- Protects a camera with its lamps beside the hand of a bomb disposal robot.
- Datum: the middle of a bracket plate, 86 × 56 mm, that closes the back.
- Plate: four countersunk 3 mm thread-forming screws at x ±38, y ±23, which reach 9 mm forward.
- Camera module: plate 75 × 36 × 4 mm, x −37 to 38, with a block behind it, 36 mm deep in all. Lens Ø28 at 20, 2, standing 3 mm forward. Nine LEDs Ø6, 2 mm forward, at x −31, −21, −11 and y −13, 0, 13.
- Lead: out of the +x end, through a Ø6 rubber bush.
- Knocks, rain, little weight allowed.
- 25 a year; customers may ask for other cameras.

Twenty-five a year, and cameras that may change, rule out a mould. Printed PA12 takes a new front as a change of drawing, and it is light and tough at the end of a long arm.

The box copies the plate's 86 × 56 mm, with 2.5 mm walls. It is 46 mm deep: the module needs 36 mm behind the front wall, and the other 7.5 mm are for the lead's bend. The back is open, so the module goes in from there and is bedded against the front in silicone.

Lens and lamps must not take the knocks. A Ø38 rim, 2 mm high, leaves the lens 1.5 mm behind its edge, and the LEDs stay 0.5 mm inside their Ø7 holes. Four Ø7 columns run from the back to the front wall. They hold the screws in 2.3 mm pilot holes, 10 mm deep, and stiffen the corners.

The model, in build123d:

```python
"""Wrist camera housing."""

import math
from functools import cache
from build123d import *

WALL = 2.5
UP = (Align.CENTER, Align.CENTER, Align.MIN)
DOWN = (Align.CENTER, Align.CENTER, Align.MAX)
CUT = Mode.SUBTRACT
FLIP = Rot(180, 0, 0)
SIDES = (-1, 1)


def polygon(corners):
    """A face through corners (x, y); a third number rounds the corner, or chamfers it if negative."""
    ways = []
    for before, here, after in zip(corners[-1:] + corners, corners, corners[1:] + corners[:1]):
        p, size = Vector(*here[:2]), here[2] if len(here) > 2 else 0
        a, b = (Vector(*before[:2]) - p).normalized(), (Vector(*after[:2]) - p).normalized()
        half = math.radians(a.get_angle(b)) / 2
        back = size / math.tan(half) if size > 0 else -size
        crown = p + (a + b).normalized() * (size / math.sin(half) - size) if size > 0 else None
        ways.append((p + a * back, crown, p + b * back, size))
    with BuildSketch() as face:
        with BuildLine():
            for (start, crown, end, size), following in zip(ways, ways[1:] + ways[:1]):
                if size > 0:
                    ThreePointArc(start, crown, end)
                elif size < 0:
                    Line(start, end)
                Line(end, following[0])
        make_face()
    return face.sketch


def oblong(x0, x1, y0, y1, r=0):
    return polygon([(x0, y0, r), (x1, y0, r), (x1, y1, r), (x0, y1, r)])


def disc(d, z0, z1, at=(0, 0), mode=Mode.ADD):
    with Locations((*at, min(z0, z1))):
        Cylinder(d / 2, abs(z1 - z0), align=UP, mode=mode)


def seats(points, z, under=False):
    return [Pos(x, y, z) * (FLIP if under else Pos()) for x, y in points]


def drill(places, d, depth):
    with Locations(*places):
        Cylinder(d / 2, depth, align=DOWN, mode=CUT)


def boss(places, d, depth):
    with Locations(*places):
        Cylinder(d / 2, depth, align=DOWN)


PILOT = 2.3  # for 3 mm thread-forming screws in PA12
CAMERA_D = 28
WRIST_CAMERA_BOX, LENS_AT = (86, 56, 46), (20, 2)
WRIST_CAMERA_SCREWS = [(x * (WRIST_CAMERA_BOX[0] / 2 - 5), y * (WRIST_CAMERA_BOX[1] / 2 - 5)) for x in SIDES for y in SIDES]
LEDS = [(x, y) for x in (-31, -21, -11) for y in (-13, 0, 13)]
CAMERA_LEAD_SEAT = Pos(WRIST_CAMERA_BOX[0] / 2, 10, 12) * Rot(0, 90, 0)


@cache
def make_wrist_camera_housing():
    length, width, height = WRIST_CAMERA_BOX
    with BuildPart() as box:
        extrude(oblong(-length / 2, length / 2, -width / 2, width / 2, 3), height)
        disc(CAMERA_D + 10, height, height + 2, LENS_AT)
        extrude(oblong(WALL - length / 2, length / 2 - WALL, WALL - width / 2, width / 2 - WALL), height - WALL, mode=CUT)
        boss(seats(WRIST_CAMERA_SCREWS, height - 1), 7, height - 1)
        drill(seats(WRIST_CAMERA_SCREWS, 0, True), PILOT, 10)
        disc(CAMERA_D + 0.3, height - WALL, height + 2, LENS_AT, CUT)
        drill(seats(LEDS, height), 7, WALL)
        drill([CAMERA_LEAD_SEAT], 6, WALL)
    return box.part


result = make_wrist_camera_housing()
```
